The door holds a robot's battery on its plug and opens by hand. Datum: middle of the pack's outer end face; sizes run outward, up and sideways.
- Two sponge pads, 29 × 29 × 16 mm, at ±43 and 15 up, press on the pack. Squeezed to 11.5 mm they push with about 50 N each.
- The opening is 120.6 mm wide and its foot lies 57 down. The foot is a fixed ledge whose front is 11 out; the panel may lap over it.
- Above the door a fixed strip has its lower edge at 46 up and its back 12.5 out.
- A turning cap, 58 mm across and 2.5 thick on an 11 mm stem, sits 19 down. It swings a latch arm, 14 wide and 42 long, from pointing down, where its tip catches behind the ledge, to pointing sideways, to the right as seen from outside; the arm's outer face is 8.5 out. The door must stop it when open.
- A tyre runs past 20 mm out.
- Splash water must drain. 300 a year.

The pads push 100 N at 15 mm up. The latch holds the foot at 59 down and the strip holds the top at 48 up, so the top takes 100 × 74/107 = 69 N. Two tongues, each 16 mm wide and 3 thick, lap 4 mm behind the strip and rest on three braces each.

The panel is 2.5 mm PC-ABS, moulded. Ribs 2 mm thick and 7.5 deep frame the pads, tie them together and run down both sides, which stiffens the door where it is pushed. They end 4 mm short of the pack. All of them face inward, so a plain two-plate mould is enough.

The cap turns in a 59 mm recess whose 2.9 mm floor separates it from the arm; a peg stops the open arm. A hollow half-round bar along the top is the door's own outermost point, 16 mm out, and leaves the tyre 4 mm. Six 5.5 mm holes drain the door.

CAD program (build123d, mm):

```python
"""Battery door. X runs to the right as seen from outside, Y up and Z outward; the pack's outer end face lies at Z = 14."""

import math
from build123d import *

DRAFT = 1  # degrees
WALL = 3
POD_H = 65
POD_DEPTH = 29
COVER_T = 2.5
COVER_GAP = 0.3
COVER_SEAT = POD_DEPTH - COVER_T
STRIP_H = 46
FOOT_RIB_H = -57
DOOR_X, DOOR_H, DOOR_FACE, DOOR_BAR_R = 60, (45, -58), 28, 4.5
DOOR_BACK = DOOR_FACE - COVER_T
SCALLOP_X, SCALLOP_W, SCALLOP_H = 27, 44, -52
DOOR_HOLES = [(20, 16), (38, -22), (35, -37)]
DOOR_RIB_T, DOOR_RIB_Z = 2, 18
TONGUE_X, TONGUE_W, TONGUE_T, TONGUE_LAP = 39, 16, 3, 4
THRUST_PAD, THRUST_AT = (29, 29, 16), (43, 15)  # sponge, squeezed by 28 %: the pair holds the battery on its plug with 100 N
CAP_H = -19
CAP_D = 58
STEM_D = 11
STEM_PLAY = 0.2
CAM_T = 2.5
CAM_W = 14
CAM_R = 42
CAM_FACE = 22.5
CAM_BACK = CAM_FACE - CAM_T


def across(u, inward=False):
    """The plane at Z = u, facing outward, or inward if asked."""
    return Plane((0, 0, u), x_dir=(1, 0, 0), z_dir=(0, 0, -1 if inward else 1))


def upright(x):
    """The upright plane at x, facing +X; its x is the height, its y points outward."""
    return Plane((x, 0, 0), x_dir=(0, 1, 0), z_dir=(1, 0, 0))


def outline(points, radius=0):
    """The face inside the points; it faces up, whichever way round they run."""
    points = list(points)
    clockwise = sum((b[0] - a[0]) * (b[1] + a[1]) for a, b in zip(points, points[1:] + points[:1])) > 0
    with BuildSketch() as sketch:
        with BuildLine():
            Polyline(*(points[::-1] if clockwise else points), close=True)
        make_face()
        if radius:
            fillet(sketch.vertices(), radius)
    return sketch.sketch.face() if sketch.sketch.face().normal_at().Z > 0 else -sketch.sketch.face()


def oblong(x0, x1, h0, h1):
    return outline([(x0, h0), (x1, h0), (x1, h1), (x0, h1)])


def drafted(face, start, end, draft=DRAFT):
    """A face of the XY plane, drawn from z = start to z = end and narrowing on the way."""
    prism = Solid.extrude_taper(face if face.normal_at().Z > 0 else -face, (0, 0, abs(end - start)), draft)
    return (prism if end > start else prism.mirror(Plane.XY)).moved(Pos(0, 0, start))


def peg(at, d, start, end, draft=DRAFT):
    """A round boss or core pin that narrows from z = start to z = end."""
    length = abs(end - start)
    return Solid.make_cone(d / 2, d / 2 - length * math.tan(math.radians(draft)), length, Plane((*at, start), z_dir=(0, 0, end - start)))


def drilled(at, d, start, end):
    return Solid.make_cylinder(d / 2, abs(end - start), Plane((*at, start), z_dir=(0, 0, end - start)))


DOOR_BAR_H = DOOR_H[0] - DOOR_BAR_R


def door_outline():
    """The door below its bar, with two scallops for the fingers."""
    foot, near, far = DOOR_H[1], SCALLOP_X - SCALLOP_W / 2, SCALLOP_X + SCALLOP_W / 2
    with BuildSketch() as sketch:
        with BuildLine():
            Polyline((-far, foot), (-DOOR_X, foot), (-DOOR_X, DOOR_BAR_H), (DOOR_X, DOOR_BAR_H), (DOOR_X, foot), (far, foot))
            Line((-near, foot), (near, foot))
            for s in (-1, 1):
                ThreePointArc((s * near, foot), (s * SCALLOP_X, SCALLOP_H), (s * far, foot))
        make_face()
        fillet([v for v in sketch.vertices() if abs(v.X) < DOOR_X - 1], 15)
        fillet([v for v in sketch.vertices() if abs(v.X) > DOOR_X - 1 and v.Y < 0], 1)
    return sketch.sketch.face()


def door_ribs():
    """A frame round each pad, tied together along the top and round the cap's seat, and a skirt down each side."""
    t, inner = DOOR_RIB_T, THRUST_AT[0] - THRUST_PAD[0] / 2 - 0.5
    foot, top = (THRUST_AT[1] + s * (THRUST_PAD[1] / 2 + 0.5) for s in (-1, 1))
    walls = [oblong(-DOOR_X, DOOR_X, top, top + t)]
    for s in (-1, 1):
        walls += [oblong(s * (inner - t), s * inner, foot - t, top + t), oblong(s * (inner - t), s * DOOR_X, foot - t, foot), oblong(s * (DOOR_X - t), s * DOOR_X, FOOT_RIB_H + COVER_GAP, top + t)]
    with BuildPart() as ribs:
        add(peg((0, CAP_H), CAP_D + 2 * WALL, DOOR_BACK, DOOR_RIB_Z))
        add(peg((0, CAP_H), CAP_D + 2 * (WALL - t), DOOR_RIB_Z, DOOR_BACK), mode=Mode.SUBTRACT)
        extrude(oblong(-DOOR_X, DOOR_X, -POD_H, foot - t / 2), amount=DOOR_FACE, mode=Mode.SUBTRACT)
        add([drafted(face, DOOR_BACK, DOOR_RIB_Z) for face in walls])
    return ribs.part


def bar_hollow():
    return upright(0) * drilled((DOOR_BAR_H, DOOR_BACK), 2 * (DOOR_BAR_R - COVER_T), COVER_T - DOOR_X, DOOR_X - COVER_T)


cap, seat_back = (0, CAP_H), CAM_FACE + 0.1
with BuildPart() as door:
    extrude(Pos(0, 0, DOOR_BACK) * door_outline(), amount=COVER_T, dir=(0, 0, 1))
    add(upright(0) * drilled((DOOR_BAR_H, DOOR_BACK), 2 * DOOR_BAR_R, -DOOR_X, DOOR_X))
    split(bisect_by=across(DOOR_BACK))
    add(bar_hollow(), mode=Mode.SUBTRACT)
    add(door_ribs())
    add(peg(cap, CAP_D + 2 * WALL + 0.4, DOOR_BACK, seat_back))
    add([drilled(cap, CAP_D + 1, DOOR_FACE, DOOR_BACK), drilled(cap, STEM_D + 2 * STEM_PLAY, DOOR_BACK, seat_back)], mode=Mode.SUBTRACT)
    add(peg((CAM_R - 6, CAP_H + CAM_W / 2 + 2), 4.2, DOOR_BACK, CAM_BACK))  # stops the open cam
    add([drilled((s * x, h), 5.5, DOOR_FACE, DOOR_BACK) for x, h in DOOR_HOLES for s in (-1, 1)], mode=Mode.SUBTRACT)  # drains
    root, under = THRUST_AT[1] + THRUST_PAD[1] / 2 + DOOR_RIB_T, COVER_SEAT - TONGUE_T
    tip, heel = STRIP_H + TONGUE_LAP, DOOR_H[0] - COVER_T
    tongue = [(heel, under), (tip, under), (tip, COVER_SEAT - 1), (tip - 1.5, COVER_SEAT), (heel, COVER_SEAT)]
    brace = [(root, under), (heel, under), (heel + 1, COVER_SEAT), (DOOR_BAR_H, DOOR_FACE + 0.5), (root, DOOR_BACK)]
    for s in (-1, 1):  # tongues that hook behind the guide strip, each on three braces
        extrude(upright(s * TONGUE_X) * outline(tongue), amount=TONGUE_W / 2, both=True)
        for k in (-1, 0, 1):
            extrude(upright(s * TONGUE_X + k * (TONGUE_W - DOOR_RIB_T) / 2) * outline(brace), amount=DOOR_RIB_T / 2, both=True)

result = door.part
```
